On a tunnel drilling rig the rear axle rocks in two bearing supports, and each support hangs under a crosspiece between the frame's two rails. Design that crosspiece.

- The rails' inner faces are 840 mm apart; the piece is joined to both.
- The support's foot is centred between the rails. It is 410 mm across the rig, 99 mm fore and aft and 35 mm thick.
- Two M24 × 65 bolts come up through the foot, 340 mm apart on its centre line. There is no access for nuts above.
- Upward load on rough ground: 100 kN through the foot.
- A third copy ties two braces between uprights that are also 840 mm apart. Nothing bolts to it.
- 180 a year, painted with the frame, in wet and grit.

The load bends a short, wide strip, so a flat plate is enough: S355, 31.75 mm thick, plasma-cut to 840 × 150 mm and welded to the rails at both ends. The 150 mm width leaves about 25 mm of plate on each side of the 99 mm foot.

The clamped foot stiffens the middle, which leaves 215 mm free on each side. Each side carries 50 kN, with both its ends held: 50,000 × 215/2 = 5.4 kNm. The section modulus is 150 × 31.75²/6 = 25,200 mm³, so the stress is 213 MPa. This steel yields at about 345.

The thickness also serves the bolts. They pass 35 mm of foot and have 30 mm left, so the two holes are tapped M24 straight into the plate and need no nuts. The tie between the braces uses the same piece, with its holes empty, which saves a second drawing.

The part in build123d (millimetres):

```python
"""Axle bridge."""

import functools
import math
from typing import NamedTuple
from build123d import *

Z = Vector(0, 0, 1)
T32 = 31.75
S355 = "structural steel S355"
GREY = "#454a57 paint"


class Nose(NamedTuple):
    """A circle that an outline wraps round."""

    x: float
    y: float
    r: float


def edges_round(points, closed=True):
    """Lines and arcs through corners (x, y), rounded corners (x, y, r) and noses."""
    spots, count, circles = [Vector(p[0], p[1]) for p in points], len(points), []
    sense = 1 + 1e6 * sum(spots[k - 1].cross(spots[k]).Z for k in range(count))
    for k, point in enumerate(points):
        before, after = (spots[k] - spots[k - 1]).normalized(), (spots[(k + 1) % count] - spots[k]).normalized()
        if isinstance(point, Nose) or len(point) == 2:
            circles.append((spots[k], math.copysign(point[2], sense) if len(point) > 2 else 0))
        else:
            circles.append((spots[k] + (after - before).normalized() * point[2] / math.sqrt((1 + before.dot(after)) / 2), math.copysign(point[2], before.cross(after).Z)))
    runs = []
    for (a, ra), (b, rb) in zip(circles, circles[1:] + circles[:closed]):
        heading = math.atan2((b - a).Y, (b - a).X) - math.asin((rb - ra) / (b - a).length)
        right = Vector(math.sin(heading), -math.cos(heading))
        runs.append((a + right * ra, b + right * rb, Z.cross(right)))
    edges = []
    for k, (start, end, way) in enumerate(runs):
        edges += [Edge.make_line(start, end)] if (end - start).length > 1e-4 else []
        if circles[(k + 1) % count][1]:
            edges.append(Edge.make_tangent_arc(end, way, runs[(k + 1) % len(runs)][0]))
    return edges


def outline(points):
    """A face inside the points; a number stands for a circle of that diameter."""
    face = Face(Wire.make_circle(points / 2) if isinstance(points, (int, float)) else Wire(edges_round(points)))
    return face if face.normal_at().Z > 0 else -face


def rectangle(u0, u1, v0, v1, r=0):
    return [(u, v, r) if r else (u, v) for u, v in ((u0, v0), (u1, v0), (u1, v1), (u0, v1))]


def oblong(width, height, r=0):
    return rectangle(-width / 2, width / 2, -height / 2, height / 2, r)


def grid(us, vs):
    return [(u, v) for u in us for v in vs]


def both(size, middle=0):
    return middle - size, middle + size


def plate(thickness, edge, holes=None, windows=(), bores=()):
    """A flat piece about its middle plane. holes: {diameter: centres}; bores: further cutters."""
    rim, openings = outline(edge), [outline(w) for w in windows]
    with BuildPart() as piece:
        with BuildSketch():
            add(rim)
            for opening in openings:
                add(opening, mode=Mode.SUBTRACT)
            for diameter, centres in (holes or {}).items():
                with Locations(*centres):
                    Circle(diameter / 2, mode=Mode.SUBTRACT)
        extrude(amount=thickness / 2, both=True)
        if bores:
            add(list(bores), mode=Mode.SUBTRACT)
    return piece.part


def listed(name, function, entry):
    make = functools.cache(function)
    make.title, make.entry = name, entry
    return make


def title_of(function):
    return function.__name__[5:].replace("_", " ").capitalize()


def made(material, finish, **more):
    """Marks a piece that the shop makes."""
    return lambda function: listed(title_of(function), function, {"folder": function.__name__[5:], "material": material, "finish": finish, **more})


RAIL_X = 420
BRIDGE_WIDTH = 150


@made(S355, GREY)
def make_axle_bridge():
    return plate(T32, oblong(2 * RAIL_X, BRIDGE_WIDTH), {24: grid(both(170), [0])})


result = make_axle_bridge()
```
